- Closes the gear room of a servo, holds the upper shaft bearings and carries the whole unit on its frame.
- Datum: body centre, z = 0 at the joint, level with the frame's top face. The housing below is 100 × 51 mm, with M3 threads on 92 × 43 and 4 mm dowels standing 17 mm proud at (−8, −19) and (39, 13). A 2 mm O-ring in its top face, round a lip of 95 × 46 mm with R18 corners, seals against this part.
- Frame: four 8 mm holes on 116 × 39.
- Upper bearings, with lower faces: 32 × 9 at (−25.5, 0), z 15.5; bush 10 × 8 at (−1.33, 2.54), 17 × 6 at (16.74, 8.07) and 13 × 4 at (15.30, −8.37), all z 18.5.
- Shaft seal 21 × 3 above the largest bearing. Gears of Ø38.9, Ø31.3 and Ø27.6 turn on the first three axes, up to z = 4, 13.5 and 18.
- The output flange turns from z = 30.3 upwards.
- Load: 1,000 N sideways at z = 38.3 with 39 N·m; 2.25 kN on the largest bearing.
- Dust, splashes. 600 a year.

The side load enters at the largest bearing and leaves through the frame bolts, so I put both in one piece: milled 6061-T6, anodised. The gear room and every seat are cut from the joint side in one clamping, which keeps the bores parallel.

The ears are 5 mm thick. A 1,000 N side load makes 38.3 N·m at the frame, or 38.3 / 0.039 / 2 = 491 N a bolt. At 8 mm from the wall, over an effective width of 16 mm, the ear sees about 59 MPa. Two 2 mm gussets stiffen each ear further.

The roof is 26 mm up, but the bush seat ends at 26.5 and the seal at 29.2. Two joined bosses, 4 mm high, cover them and stop 0.3 mm under the flange. Over the motor the roof is thinned to 2.5 mm to save mass. Corner notches give the case screws a floor at 9.5 mm. Their inside radius is 3 mm, concentric with the screw, which leaves 0.16 mm beside the largest head. A radius of 3.5 mm would leave only 0.04 mm beside a 5.5 mm screw head, and a knurled M3 head, which may measure 5.68 mm, would foul it by 0.05 mm.

CAD program (CadQuery, mm):

```python
"""Top case. Origin in the joint face."""

import math
import cadquery as cq

LENGTH, WIDTH, CORNER_R = 100, 51, 4.5
TOP_H = 26
TOP_CHAMFER, EDGE_BREAK, LEAD_IN = 0.8, 0.4, 0.3
EAR_LENGTH, EAR_T, EAR_R = 132, 5, 3
MOUNT_PITCH, MOUNT_D = (116, 39), 8
GUSSET_T, GUSSET_GAP, GUSSET_TOP, BLEND_R = 2, 8, 23.5, 4
GUSSET_END, EAR_EDGE_START = EAR_LENGTH / 2 - 0.6, LENGTH / 2 - 0.4  # the ears' broken edge passes the gussets' feet and runs out beside the hood
NOTCH = 7
NOTCH_R = 3  # concentric with the case screw, so that a knurled head clears it
NOTCH_EDGE_R = 1
NOTCH_FLOOR = 9.5
SCREW_PITCH = (92, 43)
SCREW_HOLE = 3.4
BOSS_D, SMALL_BOSS_D, BOSS_H = 32, 12.8, 4
ATTIC = 23.5
ROOF = 18.5
OUTPUT_ROOF = 15.5
TOP_POCKET = (94.4, 45.4, 17.7)
SEAT_WALL = 2
POCKET_R = 5.5
DOWELS = [(-8, -19), (39, 13)]
DOWEL_HOLE = (4.03, 17.5)
DOWEL_PILOT = 3.8
DOWEL_LANDS = [(-8, -20.5, 5), (41.5, 15, 6.5)]  # x, y, radius
BOSS_TOP = TOP_H + BOSS_H
STAGES = {4: (0.9, 12, 42), 3: (0.6, 12, 51), 2: (0.5, 12, 54), 1: (0.4, 13, 62)}
OUTPUT = (-25.5, 0)
BEARINGS = {"6002": (15, 32, 9), "6001": (12, 28, 8), "606": (6, 17, 6), "625": (5, 16, 5), "695": (5, 13, 4)}  # bore, outside, width
BUSH_D = 10
BUSH_L = 8
SEAL_D = 21
SEAL_LIP = 0.8
SHAFT_HOLE = 15.6
SEAL_Z = OUTPUT_ROOF + BEARINGS["6002"][2]
PRESS = 0.02
SEAT_GRIP = 0.01
RELIEF_H = 0.2  # keeps an inner ring clear of the case
SEATS = {name: [(outside - SEAT_GRIP, width), ((inside + outside) / 2 + 1, width + RELIEF_H)] for name, (inside, outside, width) in BEARINGS.items()}
SEATS["bush"] = [(BUSH_D - PRESS, BUSH_L)]


def polar(centre, radius, angle):
    return centre[0] + radius * math.cos(math.radians(angle)), centre[1] + radius * math.sin(math.radians(angle))


def centres(stage):
    module, pinion, wheel = STAGES[stage]
    return module * (pinion + wheel) / 2


HEADING = {4: 6, 3: 17, 2: -95}  # from each wheel to its pinion
THIRD = polar(OUTPUT, centres(4), HEADING[4])
SECOND = polar(THIRD, centres(3), HEADING[3])
FIRST = polar(SECOND, centres(2), HEADING[2])
UPPER_SEATS = [("bush", THIRD, ROOF), ("606", SECOND, ROOF), ("695", FIRST, ROOF)]
UP = (True, True, False)


def bore(z, way, steps, mouth=LEAD_IN, point=False):
    """A stepped hole that starts at height z and goes up (1) or down (-1). steps: diameter, depth of its end."""
    radius = steps[0][0] / 2
    points, depth = [(0, 0), (radius + mouth, 0)], mouth
    for d, end in steps:
        points += [(d / 2, depth), (d / 2, end)]
        depth = end
    points.append((0, depth + point * steps[-1][0] / 2 / math.tan(math.radians(70))))
    section = cq.Workplane("XZ").polyline([(r, z + way * h) for r, h in points]).close()
    return section.revolve(360, (0, 0, 0), (0, 1, 0))


def corner_notches():
    return (
        cq.Workplane()
        .rarray(LENGTH, WIDTH, 2, 2)
        .rect(2 * NOTCH, 2 * NOTCH)
        .extrude(TOP_H)
        .edges("|Z")
        .fillet(NOTCH_R)
    )


def hood():
    """The top case over its ears, with the gussets at full height."""
    return (
        cq.Workplane()
        .box(LENGTH, WIDTH, TOP_H, centered=UP)
        .cut(corner_notches())
        .edges("|Z")
        .filter(lambda e: abs(e.Center().x) > LENGTH / 2 - 0.01 or abs(e.Center().y) > WIDTH / 2 - 0.01)
        .fillet(NOTCH_EDGE_R)
        .union(cq.Workplane().box(EAR_LENGTH, GUSSET_GAP + 2 * GUSSET_T, TOP_H, centered=UP))
        .edges("|Z")
        .filter(lambda e: abs(abs(e.Center().x) - LENGTH / 2) < 0.01 and abs(e.Center().y) < GUSSET_GAP)
        .fillet(BLEND_R)
        .cut(
            cq.Workplane()
            .pushPoints([(-EAR_LENGTH / 2, 0), (EAR_LENGTH / 2, 0)])
            .slot2D(EAR_LENGTH - LENGTH, GUSSET_GAP)
            .extrude(TOP_H)
        )
    )


def bosses():
    big, small = BOSS_D / 2 + BLEND_R, SMALL_BOSS_D / 2 + BLEND_R
    spread = math.degrees(math.acos((big ** 2 + centres(4) ** 2 - small ** 2) / (2 * big * centres(4))))
    blends = [polar(OUTPUT, big, HEADING[4] + side * spread) for side in (-1, 1)]
    big_ends = [polar(OUTPUT, BOSS_D / 2, HEADING[4] + side * spread) for side in (-1, 1)]
    small_ends = [tuple(t + (b - t) * SMALL_BOSS_D / 2 / small for t, b in zip(THIRD, blend)) for blend in blends]
    return (
        cq.Workplane("XY", origin=(0, 0, TOP_H))
        .moveTo(*big_ends[1])
        .threePointArc(polar(OUTPUT, BOSS_D / 2, HEADING[4] + 180), big_ends[0])
        .threePointArc(polar(blends[0], BLEND_R, HEADING[4] + 90), small_ends[0])
        .threePointArc(polar(THIRD, SMALL_BOSS_D / 2, HEADING[4]), small_ends[1])
        .threePointArc(polar(blends[1], BLEND_R, HEADING[4] - 90), big_ends[1])
        .close()
        .extrude(BOSS_H)
    )


def cutter_between(a, b):
    """The inside corner that a cutter leaves between two arcs of the rim, left of the way from a to b."""
    reach_a, reach_b = abs(POCKET_R - a[2]), abs(POCKET_R - b[2])
    distance = math.dist(a[:2], b[:2])
    along = (reach_a ** 2 - reach_b ** 2 + distance ** 2) / (2 * distance)
    heading = math.degrees(math.atan2(b[1] - a[1], b[0] - a[0]))
    return (*polar(a, reach_a, heading + math.degrees(math.acos(along / reach_a))), POCKET_R)


def cutter_at_side(land, side, way):
    """The inside corner between a land and the pocket's long wall at +y (side 1) or -y (-1), towards +x (way 1) or -x (-1)."""
    y = side * (TOP_POCKET[1] / 2 - POCKET_R)
    return land[0] + way * math.sqrt((POCKET_R - land[2]) ** 2 - (y - land[1]) ** 2), y, POCKET_R


def pocket(height, rim):
    """rim: arcs (x, y, radius) counterclockwise, lands with a negative radius; straight walls join those that do not touch."""
    following = rim[1:] + rim[:1]
    normals, walls = [], []
    for a, b in zip(rim, following):
        lean = round((a[2] - b[2]) / math.dist(a[:2], b[:2]), 12)
        heading = math.degrees(math.atan2(b[1] - a[1], b[0] - a[0]))
        normals.append(heading - math.degrees(math.acos(lean)))
        walls.append(abs(lean) < 1)
    outline = cq.Workplane().moveTo(*polar(rim[0], rim[0][2], normals[-1]))
    for arc, after, start, end, wall in zip(rim, following, normals[-1:] + normals[:-1], normals, walls):
        radius = arc[2]
        turn = (end - start) % 360 if radius > 0 else -((start - end) % 360)
        outline = outline.threePointArc(polar(arc, radius, start + turn / 2), polar(arc, radius, end))
        if wall:
            outline = outline.lineTo(*polar(after, after[2], end))
    return outline.close().extrude(height)


# arcs of the pockets' rims
CORNER_X, CORNER_Y = TOP_POCKET[0] / 2 - TOP_POCKET[2], TOP_POCKET[1] / 2 - TOP_POCKET[2]
BACK_RIGHT, BACK_LEFT, FRONT_LEFT, FRONT_RIGHT = [(x * CORNER_X, y * CORNER_Y, TOP_POCKET[2]) for x, y in ((1, 1), (-1, 1), (-1, -1), (1, -1))]
FRONT_LAND, BACK_LAND = [(x, y, -radius) for x, y, radius in DOWEL_LANDS]
COLLAR = (*OUTPUT, -BEARINGS["6002"][1] / 2 - SEAT_WALL)
SECOND_LAND = (*SECOND, -SEATS["606"][0][0] / 2 - SEAT_WALL)
FIRST_LAND = (*FIRST, -SEATS["695"][0][0] / 2 - SEAT_WALL)
END_X = TOP_POCKET[0] / 2 - POCKET_R
END_CORNER = (END_X, BACK_LAND[1] - math.sqrt((POCKET_R - BACK_LAND[2]) ** 2 - (END_X - BACK_LAND[0]) ** 2), POCKET_R)
RIGHT_END = [FRONT_RIGHT, END_CORNER, BACK_LAND]


def gear_pocket():
    return pocket(OUTPUT_ROOF, [
        *RIGHT_END,
        cutter_between(BACK_RIGHT, BACK_LAND),
        BACK_RIGHT,
        BACK_LEFT,
        FRONT_LEFT,
        cutter_at_side(FRONT_LAND, -1, -1),
        FRONT_LAND,
        cutter_at_side(FRONT_LAND, -1, 1),
    ])


def roof_pocket():
    """The gear room beside the collar that holds the upper output bearing."""
    return pocket(ROOF, [
        *RIGHT_END,
        cutter_between(BACK_RIGHT, BACK_LAND),
        BACK_RIGHT,
        cutter_at_side(COLLAR, 1, 1),
        COLLAR,
        cutter_between(COLLAR, FRONT_LAND),
        FRONT_LAND,
        cutter_at_side(FRONT_LAND, -1, 1),
    ])


def attic_pocket():
    """Lightens the roof over the motor."""
    return pocket(ATTIC, [
        *RIGHT_END,
        cutter_between(BACK_LAND, SECOND_LAND),
        SECOND_LAND,
        cutter_between(SECOND_LAND, FIRST_LAND),
        FIRST_LAND,
        cutter_at_side(FIRST_LAND, -1, 1),
    ])


def ear_plate():
    return (
        cq.Workplane()
        .rect(EAR_LENGTH, WIDTH)
        .extrude(EAR_T)
        .edges("|Z")
        .fillet(EAR_R)
        .faces(">Z")
        .edges()
        .chamfer(EDGE_BREAK)
        .union(cq.Workplane().box(2 * EAR_EDGE_START, WIDTH, EAR_T, centered=UP))
    )


over_gussets = (
    cq.Workplane("XZ")
    .polyline([(LENGTH / 2, GUSSET_TOP), (GUSSET_END, EAR_T), (GUSSET_END, 0), (EAR_LENGTH, 0), (EAR_LENGTH, BOSS_TOP), (LENGTH / 2, BOSS_TOP)])
    .close()
    .extrude(WIDTH, both=True)
)

case = (
    cq.Workplane()
    .rect(LENGTH, WIDTH)
    .extrude(NOTCH_FLOOR)
    .edges("|Z")
    .fillet(CORNER_R)
    .faces(">Z")
    .edges()
    .chamfer(EDGE_BREAK)  # stays on the corners' arcs only
    .union(cq.Workplane().box(LENGTH - 2 * CORNER_R, WIDTH, NOTCH_FLOOR, centered=UP))
    .union(cq.Workplane().box(LENGTH, WIDTH - 2 * CORNER_R, NOTCH_FLOOR, centered=UP))
    .union(hood())
    .cut(over_gussets)
    .cut(over_gussets.mirror("YZ"))
    .faces(">Z")
    .edges()
    .chamfer(TOP_CHAMFER)
    .union(ear_plate())
    .union(bosses())
    .faces(">Z")
    .edges()
    .chamfer(EDGE_BREAK)
)

mount_hole = bore(EAR_T, -1, [(MOUNT_D, EAR_T)], EDGE_BREAK)
for x in (-MOUNT_PITCH[0] / 2, MOUNT_PITCH[0] / 2):
    for y in (-MOUNT_PITCH[1] / 2, MOUNT_PITCH[1] / 2):
        case = case.cut(mount_hole.translate((x, y, 0)))
case = case.cut(cq.Workplane().rarray(*SCREW_PITCH, 2, 2).circle(SCREW_HOLE / 2).extrude(NOTCH_FLOOR))

# gear room, bearing seats and dowel holes
case = case.cut(gear_pocket()).cut(roof_pocket()).cut(attic_pocket())
case = case.cut(bore(OUTPUT_ROOF, 1, SEATS["6002"][:1]).translate((*OUTPUT, 0)))
case = case.cut(bore(SEAL_Z, 1, [(SEAL_D, BOSS_TOP - SEAL_LIP - SEAL_Z), (SHAFT_HOLE, BOSS_TOP - SEAL_Z)]).translate((*OUTPUT, 0)))
for name, axis, z in UPPER_SEATS:
    case = case.cut(bore(z, 1, SEATS[name]).translate((*axis, 0)))
for dowel in DOWELS:
    case = case.cut(bore(0, 1, [DOWEL_HOLE, (DOWEL_PILOT, DOWEL_HOLE[1] + 1)], point=True).translate((*dowel, 0)))

result = case
```
